In a cycloidal reducer, forty loose rollers stand between a lobed steel disc and the housing, and pass the torque from one to the other. This brief is for the roller.

- Housing grooves: 10 mm, tolerance H6, in ductile iron, each wrapping half of the roller. The end where it enters has a 0.5 mm lead-in.
- Length between the end stops: 39 mm. The roller must stay free to turn.
- Two hardened discs, each 19.4 mm wide, press on it in turn: up to 1.8 kN rated and 9.1 kN in an emergency stop.
- Discs vary slightly in size after hardening. The roller has to take up that difference, to the nearest few microns.
- It is slid in by hand, greased.
- 80,000 a year.

Contact pressure picks the steel. Against a nearly flat lobe, 1.8 kN over 19.4 mm on a 5 mm radius gives about 820 MPa, and a stop gives about 1,840. The pressure is highest nearer the lobe's tip, where the lobe is round to about 4.2 mm and the load is still 1.67 kN: about 1,170 MPa, and 2,620 in a stop. Hardened 100Cr6 is made for such contact; roller bearings are rated at rest to 4,000 MPa.

The shape is a plain cylinder, so at 80,000 a year it is cropped from wire and squared in one blow, hardened, ground to length on its ends, then ground round without centres.

The nominal diameter is 9.99 mm, 0.01 under the groove, so it turns freely. Pins are sorted in grades of 0.002 mm, and the grade fitted takes up the size of the two discs together.

The length is 38.9 mm, which leaves 0.1 mm of end play. Chamfers of 0.4 mm at both ends help it into the groove.

The part in CadQuery (millimetres):

```python
"""Ring pin."""

import cadquery as cq

PIN_ZONE = 45  # between the main bearings
RECESS_H = 3
GROOVE_D = 10  # H6, fine-bored true to the ground bearing seats
PIN_D = GROOVE_D - 0.01  # g5; pins are ground in grades of 0.002, and the grade fitted sets the backlash
PIN_END_PLAY = 0.1
PIN_L = PIN_ZONE - 2 * RECESS_H - PIN_END_PLAY
PIN_CHAMFER = 0.4

result = (
    cq.Workplane("XY")
    .circle(PIN_D / 2)
    .extrude(PIN_L)
    .edges("%CIRCLE")
    .chamfer(PIN_CHAMFER)
)
```
